Closes the lower end of a 25 mm air cylinder and stops the piston there. Heights in mm from the body's base.

- Seat: 26.03 bore up to 8.6, then a cone that narrows at 30° to the 25 bore.
- Held from below by a 26 mm bore circlip, its upper face at 4.2.
- Sealed by an O-ring 23 × 1.5 in the seat.
- The piston's underside must come to rest at 10, and air entering at the side must still get beneath it.
- Loads at 8 bar: the piston rests on it with 345 N, or air presses on it with 426 N.
- The piston lands here on every closing stroke, 10 million times, at up to 60 °C.
- 3,000 a year.

Since the piston lands on the cap every cycle, acetal suits it: it takes the blow quietly and doesn't mark the anodised piston. It is turned from bar, so no parting line crosses the O-ring groove.

The disc is 25.8 mm across and 4.8 thick. At 60 °C acetal grows about 0.1 mm more than the aluminium round it, and the 0.2 mm of play covers that. A chamfered upper edge leads it towards the cone, which traps it with about 0.3 mm of end play.

A 12 mm pad, 1 mm high, is the actual stop. It holds the piston off the disc, so air reaches the underside at once. Bending under 345 N is an estimated 13 MPa; creep should be checked in a long test. The groove floor of 23.6 mm squeezes the O-ring by about 19%.

CAD program (CadQuery, mm):

```python
"""Cap. Heights from its underside, which rests on the circlip, 4.2 above the body's base."""

import math
import cadquery as cq

EDGE = 0.3
LEAD_ANGLE, LEAD = 30, 0.5  # chamfer on the upper edge: its angle from the axis, and its height
CAP_D, CAP_H, CAP_PAD_D, CAP_PAD_H = 25.8, 4.8, 12, 1  # with room to swell at 60 C
CAP_GROOVE_D, CAP_GROOVE_W, CAP_GROOVE_Z = 23.6, 2, 1.3

cap = (
    cq.Workplane("XZ")
    .polyline([
        (0, 0),
        (CAP_D / 2, 0),
        (CAP_D / 2, CAP_GROOVE_Z),
        (CAP_GROOVE_D / 2, CAP_GROOVE_Z),
        (CAP_GROOVE_D / 2, CAP_GROOVE_Z + CAP_GROOVE_W),
        (CAP_D / 2, CAP_GROOVE_Z + CAP_GROOVE_W),
        (CAP_D / 2, CAP_H - LEAD),
        (CAP_D / 2 - LEAD * math.tan(math.radians(LEAD_ANGLE)), CAP_H),
        (CAP_PAD_D / 2, CAP_H),
        (CAP_PAD_D / 2, CAP_H + CAP_PAD_H - EDGE),
        (CAP_PAD_D / 2 - EDGE, CAP_H + CAP_PAD_H),
        (0, CAP_H + CAP_PAD_H),  # the pad is the piston's rear stop
    ])
    .close()
    .revolve(360, (0, 0, 0), (0, 1, 0))
)

result = cap
```
